- Pipe that carries spray liquid from one of a drone's four hanger stems, under the motors, out to one nozzle; two a stem, eight an aircraft, 16,000 a year.
- Datum: where the pipe's axis meets the stem's upright axis. The pipe falls outward at 25°.
- Stem: nylon, moulded round the pipe's root as far as 36 mm along it. During that moulding a flat steel core, upright to within 0.6° and 2.8 mm from the stem's axis, must close the pipe's bore.
- Nozzle body: points straight down, 138 mm out from the stem's axis. Its M10×1 stud enters from z = −80.
- The far end is to open for rinsing, with an M14×1 plug.
- Liquid at up to 3.5 bar, with pesticides; the nozzle's tip, at z = −114, may be knocked with 100 N from any side.

The root has to fuse with the stem, so the branch is made of the same plastic, glass-filled nylon. It is 18 mm outside. Three ribs, 0.5 mm high and 16, 21 and 26 mm along, melt first when the stem is moulded and seal the joint. The root is cut off on the steel core's flat, so that its bore shuts tightly.

One long core forms the bore and leaves at the far end. It is 12.9 mm there, the core size of the M14×1 thread, and narrows inward by 0.7° a side, which leaves the thickest wall near the stem. A knock across the pipe gives 100 N × 137 mm = 13.7 N·m where the stem's grip ends, or about 26 MPa.

A 16 mm boss turns down to the nozzle, blended by 1 mm, drilled to 9 and tapped M10×1 for 7 mm. The pipe runs 15 mm past the boss's axis to hold the plug's thread, and is 19 mm thick there.

The part in FreeCAD (millimetres):

```python
"""Hanger branch. Origin on the datum, but the pipe is drawn level along +X; turned 25° about Y it falls outward and its boss points straight down."""

import math
import FreeCAD as App
import Part
from FreeCAD import Vector

FORK_SLOPE = 25
NOZZLE_X = 138
STUB_BLEND = 1
BRANCH_D, BRANCH_BORE, BRANCH_PAST = 18, 12.9, 15
BRANCH_RIBS, CORE_FLAT, CORE_DRAFT = (16, 21, 26), (2.8, 9.6, -14.5), 0.6  # ribs on a root melt into the stem and seal it; the flat that shuts its bore, as x, top and foot
STUB_D, STUB_BORE, STUB_END = 16, 9, -80
DOWN = Vector(0, 0, -1)


def tan(angle):
    return math.tan(math.radians(angle))


def about_y(vector, angle):
    """A vector turned about the Y axis."""
    return App.Rotation(Vector(0, 1, 0), angle).multVec(vector)


def peg(at, way, d, length, draft=0):
    """A round bar or hole from a point, narrowing along its way by the draft."""
    if draft:
        return Part.makeCone(d / 2, d / 2 - length * tan(draft), length, at, way)
    return Part.makeCylinder(d / 2, length, at, way)


ELBOW_Z = -NOZZLE_X * tan(FORK_SLOPE)
ELBOW_X, STUB_L, STUB_WAY = NOZZLE_X / math.cos(math.radians(FORK_SLOPE)), ELBOW_Z - STUB_END, about_y(DOWN, -FORK_SLOPE)
BRANCH_END, STUB_MOUTH = ELBOW_X + BRANCH_PAST, Vector(ELBOW_X, 0, 0) + STUB_WAY * STUB_L
BRANCH_THREADS = [(STUB_MOUTH, STUB_WAY * -1, 10, 1, 7), (Vector(BRANCH_END, 0, 0), Vector(-1, 0, 0), 14, 1, 6)]


def branch_parts():
    """A branch with its mitred root and the nozzle's boss, and its core."""
    r = BRANCH_D / 2
    rim, rounding = r + 0.5, 1.4
    ribs = [point for x in BRANCH_RIBS for point in ((x - 1, r), (x, r + 0.5), (x + 1, r))]
    points = [(BRANCH_END, rim - rounding), (BRANCH_END, 0), (-5, 0), (-5, r), *ribs,
              (ELBOW_X - 17, r), (ELBOW_X - 14, rim), (BRANCH_END - rounding, rim)]
    points = [Vector(x, y, 0) for x, y in points]
    bulge = rounding * math.sqrt(0.5)
    middle = Vector(BRANCH_END - rounding + bulge, rim - rounding + bulge, 0)
    corner = Part.Arc(points[-1], middle, points[0]).toShape()
    profile = Part.Face(Part.Wire(Part.makePolygon(points).Edges + [corner]))
    body = profile.revolve(Vector(0, 0, 0), Vector(1, 0, 0), 360)

    body = body.fuse(peg(STUB_MOUTH, STUB_WAY * -1, STUB_D, STUB_L)).removeSplitter()
    # the seam between boss and pipe is the only edge that is neither straight nor round
    seam = [e for e in body.Edges if not e.Degenerated and not isinstance(e.Curve, (Part.Line, Part.Circle))]
    body = body.makeFillet(STUB_BLEND, seam)

    root = about_y(Vector(CORE_FLAT[0], 0, 0), -FORK_SLOPE)
    body = body.cut(peg(root, about_y(Vector(-1, 0, 0), CORE_DRAFT - FORK_SLOPE), 60, 30))
    return body, peg(Vector(BRANCH_END, 0, 0), Vector(-1, 0, 0), BRANCH_BORE, BRANCH_END + 6, 0.7)


body, core = branch_parts()
branch = body.cut(core).cut(peg(STUB_MOUTH, STUB_WAY * -1, STUB_BORE, STUB_L))
for at, way, d, _, depth in BRANCH_THREADS:
    branch = branch.cut(peg(at, way, d, depth))

result = branch.removeSplitter()
Part.show(result)
```
